Each UV-C lamp of a disinfection tower stands in its own upright housing. Sixteen per tower makes 1,600 a year. Datum: housing axis, lower end; "front" faces outward.

End blocks close both ends, 1,006.5 mm apart, with spigots of 67.2 mm and a key at the back, 11 mm wide and 5.5 high. Inside, a folded mirror reaches 33.2 mm from the axis. The lamp is 25.5 mm thick, 4 mm in front of the axis, from 71 to 966 mm up, and is changed from the front by hand. Its light should spread at least 120 degrees. Two screw heads, their tops 27 mm up, 21 in front and 10 to each side, are driven from the front too. An M3 earth screw comes through the back at 975 mm.

Neighbouring housings stand 74.1 mm apart; a wall lies 35.4 mm behind, with a 10 mm hole that clears the earth screw's head. Hire use, wet cleaning.

The spigots and the wall behind leave little choice of diameter: more than 67.2 mm inside, less than 70.8 outside. A 70 × 1.2 mm tube of 6063-T6 fits. It leaves 0.2 mm round the spigots for glue and 4 mm between housings. Aluminium also stands UV-C. It is powder-coated, with the bore masked for glue and earth.

The window is routed, 60 mm wide and from 51 to 983 mm up. From the lamp's axis it opens about 135 degrees, and a hand can twist the lamp out. Its lower end lies 24 mm above the screw heads, and the space over them is open, so a driver reaches them straight from above.

The cutter takes the front off flat, 16.3 mm from the axis. That leaves square lips 1 mm wide instead of knife edges. At each end a notch 11.4 mm wide fits the key, so window, mirror and lamp line up.

The part in FreeCAD (millimetres):

```python
"""Lamp housing."""

import FreeCAD as App
import Part
from FreeCAD import Vector

CLEAR = {3: 3.4, 4: 4.5, 5: 5.5, 6: 6.6, 8: 9}
BASE_Z = 70
BASE_T = 10
BASE_TOP = BASE_Z + BASE_T
TOP_Z = 1094
TUBE_D, TUBE_WALL = 70, 1.2
WINDOW_W, WINDOW_R, WINDOW_FROM, WINDOW_TO = 60, 25, 134, 1066
WINDOW_LIP, LIP_R = 16.3, 7  # the window is a flat-bottomed scoop this far from the axis, which leaves square lips 1 wide
MODULE_PLAY = 1.5  # a module is screwed to the base, and floats under the top plate on a locating screw
MODULE_TOP = TOP_Z - MODULE_PLAY
BLOCK_FLANGE = 3
KEY_W = 11
EARTH_Z = 1058
TUBE_Z = BASE_TOP + BLOCK_FLANGE
TUBE_L = MODULE_TOP - BLOCK_FLANGE - TUBE_Z
NOTCH_L = 12  # clocks the tube on the end block's key


def notch(z):
    r = (KEY_W + 0.4) / 2
    low, high = z - NOTCH_L + r, z + NOTCH_L - r
    outline = Part.Wire([
        Part.makeLine(Vector(0, r, low), Vector(0, r, high)),
        Part.Arc(Vector(0, r, high), Vector(0, 0, high + r), Vector(0, -r, high)).toShape(),
        Part.makeLine(Vector(0, -r, high), Vector(0, -r, low)),
        Part.Arc(Vector(0, -r, low), Vector(0, 0, low - r), Vector(0, r, low)).toShape(),
    ])
    return Part.Face(outline).extrude(Vector(-TUBE_D, 0, 0))


middle, length = (WINDOW_FROM + WINDOW_TO) / 2 - TUBE_Z, WINDOW_TO - WINDOW_FROM
tube = Part.makeCylinder(TUBE_D / 2, TUBE_L)
tube = tube.cut(Part.makeCylinder(TUBE_D / 2 - TUBE_WALL, TUBE_L))

scoop = Part.makeBox(TUBE_D, 2 * TUBE_D, length, Vector(WINDOW_LIP, -TUBE_D, middle - length / 2))
scoop = scoop.makeFillet(WINDOW_R, [e for e in scoop.Edges if e.BoundBox.YLength > 1])
tube = tube.cut(scoop)

window_l = length - 2 * (WINDOW_R - LIP_R)
window = Part.makeBox(TUBE_D, WINDOW_W, window_l, Vector(0, -WINDOW_W / 2, middle - window_l / 2))
window = window.makeFillet(LIP_R, [e for e in window.Edges if e.BoundBox.XLength > 1])
tube = tube.cut(window)

for z in (0, TUBE_L):
    tube = tube.cut(notch(z))
tube = tube.cut(Part.makeCylinder(CLEAR[3] / 2, TUBE_D, Vector(0, 0, EARTH_Z - TUBE_Z), Vector(-1, 0, 0)))

result = tube.removeSplitter()
Part.show(result)
```
